- Holds a 1.35 kg touch monitor in a robot's face and passes pushes on the screen to the head, so that the glass border carries nothing.
- Datum: monitor centre, x across, z up, mm.
- Monitor back: flat, 308 × 204, M4 threads at (±37.5, ±37.5). A plug socket, 20 × 8, stands out 7 at x 125 on one side, z 65, and needs room for its cable.
- Face: four posts, M3, at (±110, ±114), ending level with the monitor's back.
- Head: a flat bulkhead lies directly behind, solid for x within ±95 except for small holes and a 120 × 50 opening about (0, −95). Behind each screw into the monitor and the posts it has a 10 mm hole, which takes the screw's head. Four bushes, 7.1 outside and M4 inside, at (±30, 6) and (±30, 118), locate and hold the face on it.
- Load: a 30 N finger anywhere on the glass.
- 200 a year, indoors, out of sight.

The bulkhead backs the plate, so a push near the middle goes straight through it and hardly bends it. That allows 2 mm aluminium sheet, laser-cut and flat.

The shape follows from what it has to reach. A spine 100 mm wide covers the monitor's four threads and the four bushes. Two cross bars, 28 mm high and 248 mm long, reach out to the face posts, which stand beyond the monitor's top and bottom edges. Between the bars the sides stay open, so the socket at x 125 and its cable are free. The corners have an 8 mm radius.

Screws pass through 4.5 mm holes into the monitor and 3.4 mm holes into the posts, which gives each pattern about 0.2 mm to settle. The bush holes are drilled to 7.1 mm after cutting, because the bushes are pressed in and set where the face sits on the head.

The model, in CadQuery:

```python
"""Screen plate. Stands on four posts of the face. It carries the monitor, and is screwed to the bulkhead, so that no load passes through the glass.

Drawn flat: the brief's z is y here, z = 0 is the monitor's back, and the sheet lies under it, toward the head."""

import cadquery as cq

SIDES = (1, -1)  # the robot's left (+x) and right; it looks to +z
VESA = [(x * 37.5, z * 37.5) for x in SIDES for z in SIDES]  # VESA 75, M4
SCREEN_PLATE, PLATE_SPINE, PLATE_BAR, PLATE_POST_X, PLATE_POST_Z = 2, 100, 28, 110, 114
PLATE_POSTS = [(x * PLATE_POST_X, z * PLATE_POST_Z) for x in SIDES for z in SIDES]
FACE_SCREWS = [(x * 30, z) for x in SIDES for z in (6, 118)]
SPIGOT_D = 7.1
CLEAR = {2: 2.4, 3: 3.4, 4: 4.5, 5: 5.5, 6: 6.6, 8: 9, 10: 11}

bars = (
    cq.Workplane("XY")
    .pushPoints([(0, z * PLATE_POST_Z) for z in SIDES])
    .rect(2 * PLATE_POST_X + PLATE_BAR, PLATE_BAR)
    .extrude(-SCREEN_PLATE)
)
plate = (
    cq.Workplane("XY")
    .rect(PLATE_SPINE, 2 * PLATE_POST_Z)
    .extrude(-SCREEN_PLATE)
    .union(bars)
    .edges("|Z")
    .fillet(8)
)
for diameter, places in ((CLEAR[4], VESA), (CLEAR[3], PLATE_POSTS), (SPIGOT_D, FACE_SCREWS)):
    plate = plate.faces(">Z").workplane(origin=(0, 0, 0)).pushPoints(places).hole(diameter)

result = plate
```
